Fingers must be kept out of the place where a pinion meets a ring gear on the outside of a coil car's side plate, by the gaps of ISO 13857. With the plate's face and the pinion's axis as datum, the pinion is 78 mm over its tips and reaches 33 out; the gear, 186 over its tips, turns about an axis 126 away and lies from 8 to 32 out, and a wheel flange 200 across begins at 35 on that same axis. Two M6 threads in the plate lie 24 behind the pinion's axis, seen from the wheel, and 59 to either side; the wheel stays on when the part is fitted or removed, the surroundings are oily and full of scale, and 12 a year are called for.

One hood of 2 mm S355, laser-cut and bent, covers the pinion on top, at both sides and at the back. It needs no tooling of its own.

- **Room inside:** the side walls stand 88 apart and the roof's underside is 36 out, which leaves 5 beside the pinion and 3 above it.
- **Roof:** it ends in an arc of radius 103 about the wheel's axis, 3 from the flange. Beyond that the flange itself covers the teeth.
- **Side walls:** they run on under the flange, cut down to 32 high, and stop 3 from the gear's tips. Without this the nip could be reached from the side. ISO 13857 accepts openings up to 4 this close to a danger.
- **Open front:** the hood slides in under the flange, so the wheel can stay on.
- **Feet:** bent outward to 69 from the middle, with 7 mm holes for the M6 screws.

The feet are bent first, then the walls. It is painted.

The model, in CadQuery:

```python
"""Pinion guard. A hood over the pinion and its nip; x points to the axle. Its roof ends at the wheel's flange, its walls run on under that to the teeth."""

import cadquery as cq
from math import sqrt

SIDE_T = 30
SIDE_IN = 160
SIDE_OUT = SIDE_IN + SIDE_T
WHEEL_FLANGE_D = 200
WHEEL_FLANGE_T = 12
HUB_L = 16
RAIL_GAUGE, FLANGE_PLAY = 478, 2  # the wheels measure 474 over their flanges, and run between flat rails 40 wide
WHEEL_Y = RAIL_GAUGE / 2 - FLANGE_PLAY - WHEEL_FLANGE_T - HUB_L
MODULE = 3
GEAR_TEETH = 60
PINION_TEETH = 24
GEAR_CENTRES = MODULE * (GEAR_TEETH + PINION_TEETH) / 2
GUARD_T, GUARD_BEND_R, GUARD_H, GUARD_HALF, GUARD_FOOT = 2, 2, 38, 44, 69  # pinion guard
GUARD_GAP, GUARD_ROOF_NOSE = 3, 32  # it stays so far from the teeth and the wheel's flange, ISO 13857
GUARD_SCREW_AT = 59
GUARD_SCREW_BACK = 24
GUARD_HOLE_D = 7
GUARD_NOSE = round(GEAR_CENTRES - sqrt((MODULE * (GEAR_TEETH + 2) / 2 + GUARD_GAP) ** 2 - GUARD_HALF ** 2), 1)
GUARD_NOSE_H = WHEEL_Y + HUB_L - SIDE_OUT - GUARD_GAP

wall, roof = GUARD_HALF + GUARD_T, GUARD_H - GUARD_T  # outside of the walls, underside of the roof
flat = GUARD_HALF - GUARD_BEND_R


def bends(*heights):
    """Picks the hood's bend edges at these heights."""
    return lambda e: abs(e.Center().y) < wall + 1 and any(abs(e.Center().z - h) < 0.01 for h in heights)


hood = (
    cq.Workplane("YZ")
    .workplane(offset=-flat)
    .polyline([
        (-GUARD_FOOT, 0), (-GUARD_HALF, 0), (-GUARD_HALF, roof),
        (GUARD_HALF, roof), (GUARD_HALF, 0), (GUARD_FOOT, 0),
        (GUARD_FOOT, GUARD_T), (wall, GUARD_T), (wall, GUARD_H),
        (-wall, GUARD_H), (-wall, GUARD_T), (-GUARD_FOOT, GUARD_T),
    ])
    .close()
    .extrude(flat + GUARD_NOSE)
)
hood = hood.edges("|X").filter(bends(GUARD_T, roof)).fillet(GUARD_BEND_R)
hood = hood.edges("|X").filter(bends(0, GUARD_H)).fillet(GUARD_BEND_R + GUARD_T)

end_wall = (
    cq.Workplane("XZ")
    .polyline([
        (0, GUARD_H), (-wall, GUARD_H), (-wall, GUARD_T),
        (-GUARD_HALF, GUARD_T), (-GUARD_HALF, roof), (0, roof),
    ])
    .close()
    .extrude(flat - GUARD_T, both=True)
    .edges(cq.selectors.NearestToPointSelector((-GUARD_HALF, 0, roof)))
    .fillet(GUARD_BEND_R)
    .edges("|Y and <X and >Z")
    .fillet(GUARD_BEND_R + GUARD_T)
)

nose = (
    cq.Workplane("XY", origin=(GUARD_ROOF_NOSE, 0, GUARD_NOSE_H))
    .box(GUARD_NOSE, 2 * GUARD_FOOT, GUARD_H, centered=(False, True, False))
)
flange = (
    cq.Workplane("XY", origin=(GEAR_CENTRES, 0, GUARD_NOSE_H))
    .circle(WHEEL_FLANGE_D / 2 + GUARD_GAP)
    .extrude(GUARD_H)
)
screws = (
    cq.Workplane("XY")
    .pushPoints([(-GUARD_SCREW_BACK, side * GUARD_SCREW_AT) for side in (-1, 1)])
    .circle(GUARD_HOLE_D / 2)
    .extrude(GUARD_H, both=True)
)

result = hood.union(end_wall).cut(nose).cut(flange).cut(screws)
```
